Design the plate that closes a sealed outdoor oil tank against 30 kPa from inside, and against 39 kPa of suction when it stands dead at -25 C. From the tank's centre (x, y), the 360 x 790 rim has 26 M10 bolts evenly spaced on a 326 x 756 rectangle, five along each short side and ten along each long one. Bushings need 74 mm holes at x -73, y -262, -62 and 138, and 28 mm holes at x 92, y ±50 and ±150. Three M10 studs, welded on a 140 mm circle round each 74 mm hole, clamp its bushing. Weld-in necks with 40 mm spigots stand at (18, 38) and (98, 280), a 20 mm well at (35, -100), and an M30 switch neck at (0, 268) with a flat 12 from its axis toward -y, which must stop it turning. Core and coils, 1,600 N, hang from welded points at (±68, ±200). Lugs 66 long in y, at (91, -263) and (-80, 296), lift the whole 3,400 N.

Bushings, necks, well and switch all pass through this plate, so it is mostly a hole pattern. One laser cut places all the holes from a single zero. S235 takes the welded necks, lugs and studs.

Four loads decide the thickness. Between the bolt rows, 326 apart, 30 kPa bends a 5 mm plate to 96 MPa at mid-span. Along the line of the three 74 mm holes, 200 apart, where they take 37% of the section, it is about 121 MPa. Lifting gives much the same: 1,700 N at a lug 72 mm from the bolts makes 95 N m, or 109 MPa over a strip 210 wide. Both are about half of yield or less. Drawing the cover down on its gasket takes more, about 155 MPa, still well under 235. Hard frost takes most. The 39 kPa of suction makes 158 MPa along the 74 mm holes, and core and coils pull the same way: 400 N at each point, 95 mm from the bolts, makes 38 N m, or 65 MPa over a strip 215 wide less one hole. That is about 223 MPa in all, under yield by only 5%, so the plate must not be thinner.

The outline is 370 x 800 with 8 mm corners, 5 mm past the rim all round. Bolt holes are 11 mm. The holes for welded spigots are 0.3 mm over size, so that these drop in and stand square. The switch's hole is a 30.3 mm circle with a flat, which holds the neck while its nut is tightened. Paint follows the welding.

CAD program (CadQuery, mm):

```python
"""Cover."""

import math

import cadquery as cq

CLEAR = {4: 4.5, 6: 6.6, 10: 11, 12: 13.5}  # ISO 273 clearance holes
WELD_PLAY = 0.3
COVER_W, COVER_L, COVER_T, COVER_R = 370, 800, 5, 8
BOLT_X, BOLT_Y, BOLTS_ACROSS, BOLTS_ALONG = 163, 378, 5, 10
HV_X, HV_ROW_Y, HV_PITCH = -73, -62, 200
HV_AT = [(HV_X, HV_ROW_Y + k * HV_PITCH) for k in (-1, 0, 1)]
HV_HOLE = 74  # tank hole for 12 kV, 250 A
LV_X, LV_PITCH = 92, 100
LV_AT = [(LV_X, (k - 1.5) * LV_PITCH) for k in range(4)]
LV_HOLE = 28
SPIGOT_D = 40
GAUGE_AT = (98, 280)
VALVE_AT = (18, HV_ROW_Y + HV_PITCH / 2)  # the relief valve's neck; the valve stands 120 clear of the HV bushings' live caps, which are higher up
POCKET_AT = (35, -100)
POCKET_D = 20
SWITCH_AT = (0, 268)
GLAND_D = 30
GLAND_FLAT = 12
BOLTS = [(-BOLT_X + i * 2 * BOLT_X / (BOLTS_ACROSS - 1), -BOLT_Y + j * 2 * BOLT_Y / (BOLTS_ALONG - 1))
         for j in range(BOLTS_ALONG) for i in range(BOLTS_ACROSS) if i in (0, BOLTS_ACROSS - 1) or j in (0, BOLTS_ALONG - 1)]


def gland_hole():
    """The switch's neck passes through this; the flat keeps it from turning."""
    r = (GLAND_D + WELD_PLAY) / 2
    flat = GLAND_FLAT + WELD_PLAY / 2
    half = math.sqrt(r**2 - flat**2)
    return (
        cq.Workplane("XY")
        .moveTo(-half, -flat)
        .threePointArc((0, r), (half, -flat))
        .close()
        .extrude(COVER_T)
    )


keyed = gland_hole()
cover = (
    cq.Workplane("XY")
    .box(COVER_W, COVER_L, COVER_T, centered=(True, True, False))
    .edges("|Z")
    .fillet(COVER_R)
)
for places, d in ((BOLTS, CLEAR[10]), (HV_AT, HV_HOLE), (LV_AT, LV_HOLE), ([GAUGE_AT, VALVE_AT], SPIGOT_D + WELD_PLAY), ([POCKET_AT], POCKET_D + WELD_PLAY)):
    cover = cover.faces(">Z").workplane(origin=(0, 0, 0)).pushPoints(places).hole(d)
cover = cover.cut(keyed.translate((*SWITCH_AT, 0)))

result = cover
```
